The lower, open half of a lampshade, in bright metal. Measure down from the top of the cap that carries it, on the shade's axis.

The cap is a 58 mm tube. At 86.8 mm it steps out, with a 1.6 mm radius in the corner, to a skirt 66.4 mm across that ends at 96.5 mm. Your part has to stay on that skirt for good, and we would rather not see screws.

Inside hangs an 8 W LED bulb. Its 60 mm globe is centred at 131 mm and ends at 161 mm. Leave 5 mm or more round the bulb, and don't let it show below the rim.

The user moves the lamp by this rim, with up to 8 N, so it must be stiff and not sharp. It also hangs at the end of a sprung arm: stay under 100 g. 20,000 a year.

Weight decides the material: 0.8 mm aluminium 1050 gives about 78 g, where steel of that thickness would be over 200 g. The shape is round and opens toward its mouth, so it is drawn. The 68 mm neck is too narrow for one draw from a blank of some 220 mm, so it takes several stages with an anneal between.

The neck drops over the cap from above. Its top ring rests on the cap's step, and the 61.5 mm hole clears the corner radius there. Below the skirt's end the neck is rolled in to about 64 mm inside, less than the skirt's 66.4 mm, so the two stay locked without screws.

From this waist the wall curves out to 144 mm at the rim, and passes the bulb with over 10 mm to spare. The rim lies at 169 mm, 8 mm below the end of the globe. It is rolled inward to a 4 mm bead, which stiffens the edge and hides the cut sheet from the fingers.

CAD program (FreeCAD, mm):

```python
"""Shade dome."""

import math

import FreeCAD as App
import Part
from FreeCAD import Vector

SHADE_T = 0.8
CAP_L = 86
STEP_R, STEP_END, STEP_ROUND, WAIST = 34, 97, 2.5, (32, 100)
DOME_MID, DOME_R, DOME_L, BEAD_R = (58, 124), 72, 169, 2
DOME_HOLE = 61.5
ROOT_ROUND, SKIRT_ROUND = 2 * SHADE_T, 10


def round_arc(start, end, centre):
    """The short arc from start to end about centre."""
    middle = (start + end) * 0.5 - centre
    return Part.Arc(start, centre + middle.normalize() * start.distanceToPoint(centre), end)


def dome_form(length):
    """The dome as a solid, with a straight skirt down to length; the waist is rolled in under the cap."""
    waist, step = Vector(WAIST[0], 0, -WAIST[1]), Vector(STEP_R, 0, -STEP_END)
    mid, skirt = Vector(DOME_MID[0], 0, -DOME_MID[1]), Vector(DOME_R, 0, 2 * BEAD_R - DOME_L)
    circle = Part.Circle(skirt, mid, waist)
    centre, radius = circle.Center, circle.Radius

    # round at the edge of the cap
    cap_end = Vector(STEP_R - STEP_ROUND, 0, -CAP_L)
    step_top = Vector(STEP_R, 0, -CAP_L - STEP_ROUND)
    cap_centre = Vector(STEP_R - STEP_ROUND, 0, -CAP_L - STEP_ROUND)

    # round under the step
    slope = (step - waist).normalize()
    step_cut = ROOT_ROUND * math.tan(slope.getAngle(Vector(0, 0, 1)) / 2)
    step_start = step + Vector(0, 0, step_cut)
    step_end = step - slope * step_cut
    step_centre = step_start - Vector(ROOT_ROUND, 0, 0)

    # round in the waist, touching the slope and the outside of the dome arc
    base = waist + Vector(slope.z, 0, -slope.x) * ROOT_ROUND - centre
    along = base.dot(slope)
    waist_cut = math.sqrt(along**2 - base.dot(base) + (radius + ROOT_ROUND) ** 2) - along
    waist_start = waist + slope * waist_cut
    waist_centre = centre + base + slope * waist_cut
    waist_end = centre + (base + slope * waist_cut).normalize() * radius

    # round at the skirt, touching the inside of the dome arc
    dx = DOME_R - SKIRT_ROUND - centre.x
    dy = math.sqrt((radius - SKIRT_ROUND) ** 2 - dx**2)
    skirt_centre = centre + Vector(dx, 0, dy)
    skirt_start = centre + Vector(dx, 0, dy).normalize() * radius
    skirt_end = Vector(DOME_R, 0, centre.z + dy)

    axis_bottom, axis_top = Vector(0, 0, -length), Vector(0, 0, -CAP_L)
    skirt_bottom = Vector(DOME_R, 0, -length)
    profile = [
        Part.LineSegment(axis_bottom, axis_top),
        Part.LineSegment(axis_top, cap_end),
        round_arc(cap_end, step_top, cap_centre),
        Part.LineSegment(step_top, step_start),
        round_arc(step_start, step_end, step_centre),
        Part.LineSegment(step_end, waist_start),
        round_arc(waist_start, waist_end, waist_centre),
        Part.Arc(waist_end, mid, skirt_start),
        round_arc(skirt_start, skirt_end, skirt_centre),
        Part.LineSegment(skirt_end, skirt_bottom),
        Part.LineSegment(skirt_bottom, axis_bottom),
    ]
    face = Part.Face(Part.Wire([curve.toShape() for curve in profile]))
    return face.revolve(Vector(0, 0, 0), Vector(0, 0, 1), 360)


def open_dome(length):
    dome = dome_form(length)
    bottom = min(dome.Faces, key=lambda face: face.CenterOfMass.z)
    hole = Part.makeCylinder(DOME_HOLE / 2, CAP_L, Vector(0, 0, -CAP_L - 2 * SHADE_T))
    return dome.makeThickness([bottom], -SHADE_T, 0.0001, True).cut(hole)


# rim, rolled inward
bead = Vector(DOME_R - BEAD_R, 0, BEAD_R - DOME_L)
bead_in = BEAD_R - SHADE_T
outer_top, outer_side = bead + Vector(0, 0, BEAD_R), bead + Vector(BEAD_R, 0, 0)
inner_top, inner_side = bead + Vector(0, 0, bead_in), bead + Vector(bead_in, 0, 0)
rim_section = [
    Part.Arc(outer_top, bead - Vector(BEAD_R, 0, 0), outer_side),
    Part.LineSegment(outer_side, inner_side),
    Part.Arc(inner_side, bead - Vector(bead_in, 0, 0), inner_top),
    Part.LineSegment(inner_top, outer_top),
]
rim_face = Part.Face(Part.Wire([curve.toShape() for curve in rim_section]))
rim = rim_face.revolve(Vector(0, 0, 0), Vector(0, 0, 1), 360)

result = open_dome(DOME_L - BEAD_R).fuse(rim)
Part.show(result)
```
